In a server power supply, a converter switching at 65 kHz charges a 400 V store through one diode, with about 1 A on average. We need that diode, in a package that is cooled by a heat sink shared with other devices at other potentials.

Measure from the board's surface and from the midpoint of its two 1.2 mm holes, 5.08 mm apart. The sink's bare face is 2.6 mm behind the holes' line; its tapped M3 hole is 16 mm up, on the midpoint. Devices to the left and right begin 6.9 mm away. A fin passes 21.6 mm above the board. The board is 1.6 mm thick, soldered on its far side. 60,000 supplies a year use one each.

At 65 kHz an ordinary fast diode would load the switch with its recovery current at every cycle. A silicon-carbide diode has almost none, so I choose one of 650 V and 6 A; it loses about 2 W.

The sink is shared and bare, so the package is a fully insulated TO-220: plastic all round, mounted with thermal paste only. It is 10.2 mm wide, which leaves 1.8 mm to each neighbour. The body is 4.7 mm thick and starts 3.4 mm above the board. Over it a 2.7 mm tab, with a 3.2 mm hole at 16 mm for the screw, ends at 19.3 mm, under the fin.

There are two leads, at the outer places of the package's three. That puts over 4 mm between them, which suits 400 V. They stand 1.4 mm out of the board's far side.

CAD program (OpenSCAD, mm):

```openscad
// Boost diode. Fully insulated TO-220.

$fn = 96;

PCB = 1.6;
BOARD_HOLE = 3.2;
DEVICE_Z = 16;
DEVICE_BACK = 2.6;
DEVICE_TAB = 2.7;
LEAD_OUT = 1.4;
LEADS = [[-2.54, 0, 0.9], [2.54, 0, 0.9]];  // u, v and diameter, in the order of the pin numbers

eps = 0.01;

module device() {
    rotate([90, 0, 90])
        linear_extrude(height = 2 * 5.1, center = true)
            polygon([
                [-2.1, 3.4],
                [DEVICE_BACK, 3.4],
                [DEVICE_BACK, 19.3],
                [DEVICE_BACK - DEVICE_TAB, 19.3],
                [DEVICE_BACK - DEVICE_TAB, 12.6],
                [-2.1, 12.6]
            ]);
}

module hole() {
    translate([0, DEVICE_BACK + eps, DEVICE_Z])
        rotate([90, 0, 0])
            cylinder(h = DEVICE_TAB + 2 * eps, d = BOARD_HOLE);
}

module lead(d) {
    translate([0, 0, -(PCB + LEAD_OUT)])
        cylinder(h = 3.4 + PCB + LEAD_OUT + eps, d = d);
}

union() {
    difference() {
        device();
        hole();
    }

    for (l = LEADS)
        translate([l[0], l[1], 0])
            lead(l[2]);
}
```
